- Function: closes the upper end of a robot's camera column, and holds the camera head and the socket for its cable.
- Datum: the column's axis, on this part's upper face.
- Below: an eight-sided aluminium tube, 180 mm across flats, 3 mm wall, 18 mm corner cuts, 7 mm outside bend radius.
- Above: the head's flange and a spacer band, together 42 mm thick, held by four M6 × 50 screws at (±68, ±68) mm. There is no access for nuts underneath.
- The cable socket stands at (45, -25) mm. It needs a 20 mm hole and four M3 screws on a 25 mm square.
- Load: a 200 N push from any side, 214 mm above the datum.
- Outdoors, but covered by the head. One per robot, 60 a year.

With no access for nuts, the plate itself must hold the threads. The M6 screws have 50 - 42 = 8 mm left, so an 8 mm plate uses all of it, 1.3 diameters. The push makes 43 N m; over the 136 mm between screw rows that is 315 N on two screws, a light load for these threads.

I use 5052, which welds to the aluminium tube. The outline is laser cut to the tube's eight sides, with 7 mm corners that follow its bends, so the weld dresses to a smooth edge.

The socket's hole and four M3 threads sit to one side. A 90 × 120 mm opening, set 25 mm off the axis the other way, saves about 0.2 kg and leaves 11 mm of plate beside the socket's screws.

The model, in CadQuery:

```python
"""Column top."""

import cadquery as cq


def corners(x, y):
    return [(x, y), (-x, y), (-x, -y), (x, -y)]


def octagon(size, cut):
    a, b = size / 2, size / 2 - cut
    return [(a, b), (b, a), (-b, a), (-a, b), (-a, -b), (-b, -a), (b, -a), (a, -b)]


COLUMN = 180
COLUMN_CUT = 18
COLUMN_PLATE_T = 8
HEAD_BOLTS = corners(68, 68)
HEAD_SOCKET_AT, HEAD_SOCKET_D = (45, -25), 23  # M23 flange socket


def socket_hole(d):
    return d - 3


def socket_screws(d):
    return corners(d / 2 + 1, d / 2 + 1)


HEAD_SOCKET_HOLES = [(HEAD_SOCKET_AT[0] + x, HEAD_SOCKET_AT[1] + y) for x, y in socket_screws(HEAD_SOCKET_D)]

window = (
    cq.Workplane("XY", origin=(-25, 0, 0))
    .rect(90, 120)
    .extrude(-COLUMN_PLATE_T)
    .edges("|Z")
    .fillet(20)
)

result = (
    cq.Workplane("XY")
    .polyline(octagon(COLUMN, COLUMN_CUT))
    .close()
    .extrude(-COLUMN_PLATE_T)
    .edges("|Z")
    .fillet(7)
    .cut(window)
    .faces(">Z")
    .workplane(origin=(0, 0, 0))
    .pushPoints([HEAD_SOCKET_AT])
    .hole(socket_hole(HEAD_SOCKET_D))
    .pushPoints(HEAD_SOCKET_HOLES)
    .hole(3)
    .pushPoints(HEAD_BOLTS)
    .hole(6)
)
```
